A ten-pole servo rotor has three cores, each 32 mm long, and we need the sheet they are stacked from. Taking the shaft axis as datum:

- The shaft seat is 20.02 mm in diameter. Each core sits on its own key, 3 mm wide, whose top is 11.2 mm from the axis. All three keys are in line.
- Ten magnets with flat feet 8.8 mm wide are bonded round each core, their feet 15.5 mm from the axis.
- Against cogging, each core must be turned by 2° from the one before it.

The rotor runs at 3,200 rpm and gives 8.6 N m at its peak, a third from each core. The yearly need is 15,000 cores. Tooling for one sheet shape is budgeted, not three.

One sheet can serve all three cores if the stagger lies in its key notches. They stand at 0° and ±110°: three pole pitches are 108°, so each core lands on its key 2° further round while its flats still line up with the poles.

The sheet is 0.5 mm electrical steel, 64 to a core, or 960,000 a year. That justifies a compound die, which cuts bore, notches and outline in one stroke and keeps them true to each other.

The outline is a decagon, 31 mm across flats. Each flat is 10 mm wide and takes the 8.8 mm foot. The bore is 20.00 mm, a light press on the seat. The notches are 3.05 mm wide and reach 11.4 mm, clear of the key's top, which leaves about 4.1 mm of steel below the flat. A core's 2.9 N m presses on its key with about 270 N.

The part in build123d (millimetres):

```python
"""Rotor lamination."""

from build123d import *

POLES = 10
STACKS = 3
STAGGER = 2
SHEET = 0.5  # laminations
ROTOR_FLATS = 31
ROTOR_BORE = 20
PACK_NOTCH = (3.05, 11.4)
NOTCH_ANGLES = [(1 - k) * (3 * 360 / POLES + STAGGER) for k in range(STACKS)]  # each pack sits on its key by another notch, which staggers them


def outline(points, radius=0):
    """A closed outline with rounded corners; a third number gives that corner a radius of its own."""
    with BuildSketch() as sketch:
        Polygon(*[p[:2] for p in points], align=None)
        for p in points:
            if r := p[2] if len(p) > 2 else radius:
                fillet(sketch.vertices().sort_by_distance((p[0], p[1], 0))[0], r)
    return sketch.sketch


def frame(u0, u1, v0, v1, radius=0, grow=0):
    return outline([(u0 - grow, v0 - grow), (u1 + grow, v0 - grow), (u1 + grow, v1 + grow), (u0 - grow, v1 + grow)], radius)


with BuildPart() as part:
    with BuildSketch():
        RegularPolygon(ROTOR_FLATS / 2, POLES, major_radius=False, rotation=180 / POLES)
        Circle(ROTOR_BORE / 2, mode=Mode.SUBTRACT)
        with Locations(*[Rotation(0, 0, a) for a in NOTCH_ANGLES]):
            add(frame(0, PACK_NOTCH[1], -PACK_NOTCH[0] / 2, PACK_NOTCH[0] / 2, 0.25), mode=Mode.SUBTRACT)
    extrude(amount=SHEET)

result = part.part
```
